On the outer posts of a quadcopter's duct seams, one duct has a low lug and its neighbour a high one. Something must carry the clamping force across the space between them.

- Datum: underside of the ducts, z = 0. The low lug's top is at z = 4.9 mm and the high lug's underside at z = 31.9 mm.
- A hexagon post, 4.5 mm across flats, runs through both lugs on the same axis.
- The duct walls leave a space 17 mm in diameter round it.
- Clamping force: 250 N along the post, held for the life of the craft.
- It may lie in a parked car at 60 °C.
- Quantity: 75 a year.

The lugs fix the length at 31.9 - 4.9 = 27 mm. A plain tube does the job, and turns freely on the post, so it has no right way round.

The post measures 5.2 mm over its corners; a 5.6 mm bore clears that. With a 10 mm outside diameter the wall is 2.2 mm. Chamfers of 0.3 mm at all four rims remove the print's burrs and leave 39 mm² at each end, so 250 N presses with 6.4 MPa.

It is printed in ABS, because PLA would soften near 60 °C. Standing on end, its layers are squeezed together by the load instead of being split. ABS still creeps a little, so the screws need retightening after the first flights.

The part in OpenSCAD (millimetres):

```openscad
// Post sleeve. Passes an outer standoff's squeeze from the high lug to the low one.
//
// Here z = 0 is the sleeve's lower end, which stands on the low lug, 4.9 mm above the underside of the ducts.

$fn = 96;

post_bore = 5.6;
print_gap = 0.3;
sleeve_d = 10;
sleeve_length = 27;  // fills the height between the two outer lugs

// Wall section, chamfered at all four corners
module wall_profile() {
    r_in = post_bore / 2;
    r_out = sleeve_d / 2;

    polygon([
        [r_in + print_gap, 0],
        [r_out - print_gap, 0],
        [r_out, print_gap],
        [r_out, sleeve_length - print_gap],
        [r_out - print_gap, sleeve_length],
        [r_in + print_gap, sleeve_length],
        [r_in, sleeve_length - print_gap],
        [r_in, print_gap]
    ]);
}

module sleeve() {
    rotate_extrude() wall_profile();
}

sleeve();
```
